- Carries weld current from a transformer terminal to the fixed arm of a spot welding gun. The return path is a 400 mm² braid.
- Both contact faces look down and lie in one plane, the datum. x runs forward from the terminal's rear edge.
- Terminal: x = 0 to 38, 48 mm wide; two M8 threads at x = 24, 22 mm apart across the bar. Behind x = 0 the transformer's earthed case reaches 16 mm below the datum.
- Arm: begins at x = 223, 50 mm wide; two M8 threads on the centreline at x = 277 and 307.
- Beside the arm, insulating plates stand 50 mm apart and reach 3 mm below the datum. The plates of the gun's earthed frame lie outside them, 56 mm apart, and reach 6 mm below the datum; from about x = 60 to 220 they have no insulating plate before them.
- Screws are tightened to 12 kN.
- Short, strong current pulses all day; spatter from below.
- 400 needed each year.

The bar must conduct at least as well as the braid in series with it. It is copper, 44 mm wide and 12 mm thick at its thinner end: 528 mm² against 400. At 44 mm it keeps 3 mm from each insulating plate, and 6 mm from the frame where that is bare. It starts at x = 6, to keep 6 mm from the transformer's case.

The two contact faces share a plane, so the top is one flat milled face, 322 mm long, and nothing is bent. At the terminal, 24 kN on about 1,280 mm² presses the joint with 19 MPa, which keeps its resistance low.

Under the arm the bar is 22 mm thick. There 11 mm of copper lies under each washer, and washer and head sink into a 19 mm recess, 1 mm below the surface. A slope joins the two thicknesses, with rounded corners. Washers under all four heads spread the load on the soft copper. The shape comes from bar in three set-ups.

The part in CadQuery (millimetres):

```python
"""Bus bar, drawn in its place on the gun: z points up, the datum lies at z = -140, and the brief's x = 0 at x = 722."""

import cadquery as cq

WASHERS = {8: (8.4, 18, 2)}  # under heads that bear on soft metal: M8 conical, DIN 6796, drawn pressed flat
CLEARANCE = {8: 9}
BUS_HALF = 22
BUS_BAR = [(728, -140), (728, -152), (855, -152, 9), (870, -162, 6), (1050, -162, 8), (1050, -140)]

TERMINAL_SCREWS = [(746, -11), (746, 11)]
BUS_SCREWS = [(1014 - 15, 0), (1014 + 15, 0)]
BUS_GRIP = 11

top = BUS_BAR[0][1]

bar = cq.Workplane("XZ").polyline([p[:2] for p in BUS_BAR]).close().extrude(BUS_HALF, both=True)

# a third number rounds that corner
for x, z, radius in [p for p in BUS_BAR if len(p) > 2]:
    bar = bar.edges(cq.selectors.NearestToPointSelector((x, 0, z))).fillet(radius)

# Clearance holes through the grip
bar = (
    bar.copyWorkplane(cq.Workplane("XY", origin=(0, 0, top)))
    .pushPoints(TERMINAL_SCREWS + BUS_SCREWS)
    .circle(CLEARANCE[8] / 2)
    .cutBlind(-30)
)

# Counterbores for the washers of the bus screws
bar = (
    bar.copyWorkplane(cq.Workplane("XY", origin=(0, 0, top - BUS_GRIP)))
    .pushPoints(BUS_SCREWS)
    .circle(WASHERS[8][1] / 2 + 0.5)
    .cutBlind(-16)
)

result = bar
```
